This closing head shuts off the air in a spray gun, 30,000 a year. It closes forward on a 45 degree conical seat that opens from 6 to 7.6 mm, and everything here is measured from that wide edge: a 3 mm steel stem, with a groove 2.4 mm at the root from 0.7 to 2 mm behind the edge, ends 4 mm behind it, and a spring of 7 mm outside and 5.4 mm inside diameter bears 3 mm behind it. The head travels 10 mm back in a 10 mm bore through which all the air must flow, and when shut it is held by 9 N of spring and up to 7 bar.

I mould the head in acetal straight onto the stem. That needs no thread or glue, and the plastic fills the stem's groove. Acetal is firm enough to keep its cone, yet gives a little against a metal seat.

The front is a 45 degree cone from 5 to 8 mm, which covers the whole seat. Shut at 7 bar it is pressed on with 9 + 32 = 41 N, or 2.4 MPa on the seat's 17 mm². The head is 8 mm wide, which leaves 28 mm² for air in the 10 mm bore.

Behind it a 5.2 mm spigot centres the spring and covers the stem's end with 2 mm of plastic. When the trigger opens the valve, the stem pushes on that cover with about 6 MPa. The spigot's end is chamfered to guide the spring on.

The part in OpenSCAD (millimetres):

```openscad
// Valve poppet. Moulded over the grooved end of the stem.

$fn = 96;

function groove(d, root, z, width) =
    [[d, z], [root, z], [root, z + width], [d, z + width]];

GROOVE_W = 1.3;
VALVE_Y = 73;
VALVE_SEAT = 17;
STEM_D = 3;
STEM_Y = 50.5;
POPPET_H = 3;
STEM_L = VALVE_Y + VALVE_SEAT + 4 - STEM_Y;
VALVE_STEM = [
    [STEM_D - 1, 0],
    [STEM_D, 0.5],
    each groove(STEM_D, 2.4, STEM_L - 3.3, GROOVE_W),
    [STEM_D, STEM_L - 0.5],
    [STEM_D - 1, STEM_L]
];
STEM_IN_POPPET = [0, 0, STEM_Y - VALVE_Y - VALVE_SEAT];
VALVE_POPPET = [[5, -1.3], [8, 0.2], [8, POPPET_H], [5.2, POPPET_H], [5.2, 5.6], [4.4, 6]];

// A solid of revolution about z through corners [diameter, z], closed on its axis.
module plug(corners) {
    points = [for (c = corners) [c[0] / 2, c[1]]];
    rotate_extrude()
        polygon([
            [0, points[0][1]],
            each points,
            [0, points[len(points) - 1][1]]
        ]);
}

module valve_stem() {
    plug(VALVE_STEM);
}

difference() {
    plug(VALVE_POPPET);
    translate(STEM_IN_POPPET) valve_stem();
}
```
